- 400 a year.
- The piece presses a 20 mm polished steel ball against a fixed seat, in a friction joint that holds a camera platform.
- Datum: ball centre, on the joint's axis. The fixed seat begins 3.5 mm in front of it.
- It slides in a 22 mm bore, to follow wear. A step in that bore lies 13.8 mm behind the centre.
- Thrust arrives 10 mm behind the centre, in some joints from a coil spring 17 mm across, in others from a steel plate of 18 mm. Either must be kept central.
- Thrust: 52 to 580 N. Friction must follow the thrust, without jamming and whatever the exact sizes.
- The ball swings 20° each way, by hand, in damping grease.
- A 4 mm hex key must pass through to the ball, whose rear pole is cut flat 9 mm from its centre.

Friction has to follow thrust alone, so the ball bears in a cone, not in a matching cup. It touches on a ring 60° from the axis whatever the diameters. The cone's sides lie 30° to the axis, far too steep to wedge at greased friction.

Acetal runs well on polished steel and bears the grease. At 580 N the ring, 17.3 mm across, carries 2 × 580 / (π × 17.3) = 21 N per mm. Some creep is to be expected there, which the sliding fit lets the spring follow.

The seat is turned from rod, 21.8 mm across and 7.5 mm long. The cone runs from 3.5 to 6.5 mm behind the centre. A short cylindrical land at its small end lets the cone be gauged. Behind that the bore tapers to 11 mm, clear of the ball and wide enough for the key.

A recess 18.2 mm across and 1 mm deep takes the plate or the spring.

The part in FreeCAD (millimetres):

```python
"""Rear seat."""

import math
import FreeCAD as App
import Part
from FreeCAD import Vector

EDGE, LEAD = 0.3, 0.5  # broken edge, lead-in chamfer
BALL_D = 20
SEAT_ANGLE = 60  # from the axis to the ring on which the ball bears in each cone, whatever their sizes; friction torque = 31 mm x coefficient x thrust
SEAT_GAP, SEAT_CONE_END = 3.5, 6.5  # where each cone begins and ends
REAR_SEAT_D, REAR_SEAT_BACK, REAR_SEAT_HOLE, REAR_SEAT_LAND = 21.8, 11, 11, 1
REAR_RECESS_D, REAR_RECESS_FLOOR = 18.2, 10  # takes the seat spring or the thrust plate


def turned(*points):
    """A solid of revolution about z through (radius, z) points."""
    profile = [Vector(radius, 0, z) for radius, z in points]
    face = Part.Face(Part.makePolygon(profile + profile[:1]))
    return face.revolve(Vector(0, 0, 0), Vector(0, 0, 1), 360)


def seat_cone(z):
    """The radius of a seat's cone at this distance from the ball's centre."""
    angle = math.radians(SEAT_ANGLE)
    return (BALL_D / 2 - z * math.cos(angle)) / math.sin(angle)


def rear_seat_hollow():
    """The cone, and the relief behind it that keeps clear of the ball."""
    waist, hole = seat_cone(SEAT_CONE_END), REAR_SEAT_HOLE / 2
    return [(seat_cone(SEAT_GAP), -SEAT_GAP), (waist, -SEAT_CONE_END), (waist, -SEAT_CONE_END - REAR_SEAT_LAND), (hole, REAR_SEAT_LAND - REAR_RECESS_FLOOR), (hole, -REAR_RECESS_FLOOR)]


r, back, recess = REAR_SEAT_D / 2, -REAR_SEAT_BACK, REAR_RECESS_D / 2
result = turned(*rear_seat_hollow(), (recess, -REAR_RECESS_FLOOR), (recess, back + EDGE), (recess + EDGE, back), (r - LEAD, back), (r, back + LEAD), (r, -SEAT_GAP))
Part.show(result)
```
